Fitters tighten the clamp of a tube flaring tool with this lever. It passes through an 8 mm hole in a screw head 14.5 mm across, slides from side to side by hand, and must never drop out. Taking the screw's axis as zero, a 150 N pull at the far end should give at least 12 N·m, and a 200 N pull there must not bend it. For packing, it should slide back to stick out about equally on both sides, within 120 mm overall. It is handled with wet or gritty hands. The yearly quantity is 4,000.

A plain rod does this job if its ends are made too wide for the hole after fitting. I use 7.5 mm 42CrMo4 rod, already heat treated to about 30 HRC, sawn to 105 mm, chamfered and plated.

Once it is through the screw, each end is pinched over 7 mm to 8.7 x 5.9 mm. That is 0.7 mm wider than the hole, so it cannot pass.

Slid fully out, it reaches 105 - 7 - 7.25 = 90.75 mm from the screw's axis, so 150 N gives 13.6 N·m. The worst bending is where it leaves the head: 200 N × 83.5 mm on a 7.5 mm round is about 400 MPa, against a yield near 780. A softer rod would be easier to pinch but would give up that margin.

CAD program (CadQuery, mm):

```python
"""Lever. Both ends are pinched once the rod is in the screw's head.

The origin is the rod's middle, which is on the screw's axis only when the lever sticks out equally on both sides.
"""

import cadquery as cq

EDGE = 0.5
LEVER_D = 7.5
LEVER_L = 105
PINCH_L, PINCH_W, PINCH_T = 7, 8.7, 5.9
pinched = True

rod_l = LEVER_L - 2 * PINCH_L if pinched else LEVER_L
lever = cq.Workplane("XY").cylinder(rod_l, LEVER_D / 2)
if pinched:
    for way in (1, -1):
        pinch = (
            cq.Workplane("XY", origin=(0, 0, way * LEVER_L / 2))
            .slot2D(PINCH_W, PINCH_T, 90)
            .extrude(-way * PINCH_L)
        )
        lever = lever.union(pinch)

result = lever.faces("<Z or >Z").edges().chamfer(EDGE)
```
